A fuse tube on a pole folds at a knee. The same pin is wanted in two places there: as the knee's pivot, and as the stop that limits the fold.

- Each pin spans two brass arms, 4 mm thick and 21.2 mm over their outer faces, with 5.1 mm holes.
- A steel collar 12 mm wide sits between the arms: two cheeks of 2 mm sheet, 8 mm apart. On the pivot its bore is 5.3 mm and it turns 30°. On the stop its edges strike the pin.
- Load across the pin: up to 220 N at the pivot and 150 N at the stop.
- The arms swing between cradle cheeks 43 mm apart.
- It is never taken out in service and must not work loose in twenty years outdoors.
- 40,000 a year.

Nobody has to remove this pin, so a permanent head at each end is safer than a clip or split pin and needs no extra piece. It is cold-headed from 304 wire, which is ductile enough to be spread after fitting and does not rust in the bore.

The shank is 5 mm, a close fit in the arms, with 0.3 mm of play in the collar so that the knee folds freely. The load passes from collar to arms over about 3.6 mm each side: 110 N x 3.6 mm / 12.3 mm³ = 32 MPa, far below yield.

Both heads are 8.5 mm across and 2 mm high with rounded edges. Over the heads the pin is 25.2 mm long, well inside the 43 mm between the cheeks. The second head is formed in place by a cross-shaped punch, which leaves a shallow cross in its face.

The model, in FreeCAD:

```python
"""Pivot pin."""

import FreeCAD as App
import Part
from FreeCAD import Vector

ARM_T = 4
PIN_D = 5
PIN_HEAD_D = 8.5
PIN_HEAD_H = 2
COLLAR_T = 2
CHEEK_GAP = 8
CHEEK_W = CHEEK_GAP + 2 * COLLAR_T
FORK_GAP = CHEEK_W + 1.2
PIN_GRIP = FORK_GAP + 2 * ARM_T
grip = PIN_GRIP

top = grip / 2 + PIN_HEAD_H

# Heads, with rounded outer rims
part = Part.makeCylinder(PIN_HEAD_D / 2, 2 * top, Vector(0, 0, -top))
rims = [e for e in part.Edges if isinstance(e.Curve, Part.Circle)]
part = part.makeFillet(0.7 * PIN_HEAD_H, rims)
part = part.cut(Part.makeCylinder(PIN_D, grip, Vector(0, 0, -grip / 2)))

# Shank
part = part.fuse(Part.makeCylinder(PIN_D / 2, grip, Vector(0, 0, -grip / 2)))
part = part.removeSplitter()

# Cross recess in the top head
depth = PIN_D / 8
slot_x = Part.makeBox(PIN_D, PIN_D / 5, depth, Vector(-PIN_D / 2, -PIN_D / 10, top - depth))
slot_y = Part.makeBox(PIN_D / 5, PIN_D, depth, Vector(-PIN_D / 10, -PIN_D / 2, top - depth))
part = part.cut(slot_x.fuse(slot_y).removeSplitter())

result = part.removeSplitter()
Part.show(result)
```
